- Sets the place of an angle sensor's rotor on the tail of a motor shaft.
- Datum: the shaft's shoulder, where it drops from 25 mm to 11.97 mm.
- The sensor's rotor, 20 mm outside and 12 mm in the bore, must start 11 mm behind that shoulder.
- A screw in the shaft's end clamps rotor and spacer against the shoulder with up to 5 kN.
- Both turn at 2,000 rpm inside a fixed opening of 38 mm.
- Around 110 °C. 1,200 a year.

Only the length does real work, so this is a plain sleeve, 11 mm long, with a 12 mm bore that slides on the shaft's tail. Both ends are turned square, since a tilted face would make the sensor's rotor wobble.

I make it 18 mm outside. That lies within both the shoulder and the sensor's rotor, so each end bears fully, and it clears the fixed opening by 10 mm. After the 0.5 mm chamfers the end faces keep about 94 mm², and 5 kN presses on them with 53 MPa, which brass takes without creeping short. C360 turns quickly from bar, leaves a clean edge and needs no plating against rust.

CAD program (FreeCAD, mm):

```python
"""Resolver spacer."""

import FreeCAD as App
import Part
from FreeCAD import Vector

LEAD_IN = 0.5
FLANGE_T = 15
HOUSING_L = 298
REAR_Z = FLANGE_T + HOUSING_L
RESOLVER_SEAT = 35
REAR_BEARING = (25, 33.6, 52, 15)
REAR_BEARING_Z = 305
WAVE_Z = REAR_BEARING_Z + REAR_BEARING[3]
RESOLVER_FLANGE_T = 3
RESOLVER_L = 19
RESOLVER_BORE = 12
RESOLVER_END_Z = REAR_Z + RESOLVER_SEAT + RESOLVER_FLANGE_T
RESOLVER_Z = RESOLVER_END_Z - RESOLVER_L
SPACER_Z, SPACER_D = WAVE_Z + 1, 18


def bush(d, bore, length, edge=LEAD_IN):
    tube = Part.makeCylinder(d / 2, length).cut(Part.makeCylinder(bore / 2, length))
    rims = [e for e in tube.Edges if isinstance(e.Curve, Part.Circle)]
    return tube.makeChamfer(edge, rims)


SPACER = bush(SPACER_D, RESOLVER_BORE, RESOLVER_Z - SPACER_Z)

result = SPACER
Part.show(result)
```
